The main earth conductors in a switchboard bay end on one common bar, which must carry a 16 kA fault for one second. It lies flat on a steel rail in a bay 798 mm wide at its narrowest. From the bay's middle, the rail has M8 threads at ±365 mm, whose screws also take the main bonds, and M12 threads at -290, -180, -70, 40 and 150 mm for the outgoing cables' earth lugs. Small earth wires need M8 threads of their own, at ±330 mm; behind these the rail is solid, except for an 11 mm clearance hole at -330 mm in the narrowest bay. The air can be damp, and the joints must stay good for decades without care; 600 bars are needed a year.

The fault current sets the section. Copper of 30 x 8 mm is 240 mm², so 16 kA gives 67 A/mm² and warms it by 67² x 0.0175 / 3.45 = 23 K in one second. Beside a 13.5 mm hole only 132 mm² is left: 121 A/mm² and 74 K, which copper also stands.

Flat bar comes in this section, so it is only sawn, drilled, tapped and then tinned. The tin keeps the lugs' contact faces from oxidising in damp air.

At 770 mm long, the bar has 20 mm beyond its end holes and 14 mm to each wall of the narrowest bay. The two 9 mm end holes and five 13.5 mm holes are plain, so each screw pulls lug, bar and rail together in the rail's thread. Only the small wires' M8 threads, at ±330 mm, are cut in the bar, whose 8 mm thickness gives them a full diameter of thread. Under a 2 mm washer and a 1 mm lug, an M8x20 screw comes out 20 - 3 - 8 = 9 mm behind the bar. Where the rail is solid it would stop there and leave the lug loose, so the rail must have an 11 mm hole behind each of these threads before it is used.

The part in CadQuery (millimetres):

```python
"""Earth bar."""

import cadquery as cq


def span(size, middle=0):
    return middle - size / 2, middle + size / 2


def row(count, pitch, middle=0):
    return [middle + (k - (count - 1) / 2) * pitch for k in range(count)]


CLEAR = {4: 4.5, 5: 5.5, 6: 6.6, 8: 9, 10: 11, 12: 13.5, 20: 21}  # clearance holes by thread
EARTH_BAR = (30, 8)
BAR_FIXING = 730
BAR_END = 20
OUTGOING_YS = row(5, 110, -70)
BAR_TAP_YS = span(660)


def flat_bar(section, length, *holes):
    """Along Y, lying against x = 0; each further argument is (places along it, diameter)."""
    width, thickness = section
    profile = cq.Workplane("YZ").rect(length, width)
    for ys, d in holes:
        profile = profile.pushPoints([(y, 0) for y in ys]).circle(d / 2)
    return profile.extrude(thickness)


result = flat_bar(EARTH_BAR, BAR_FIXING + 2 * BAR_END, (span(BAR_FIXING), CLEAR[8]), (OUTGOING_YS, CLEAR[12]), (BAR_TAP_YS, 8))
```
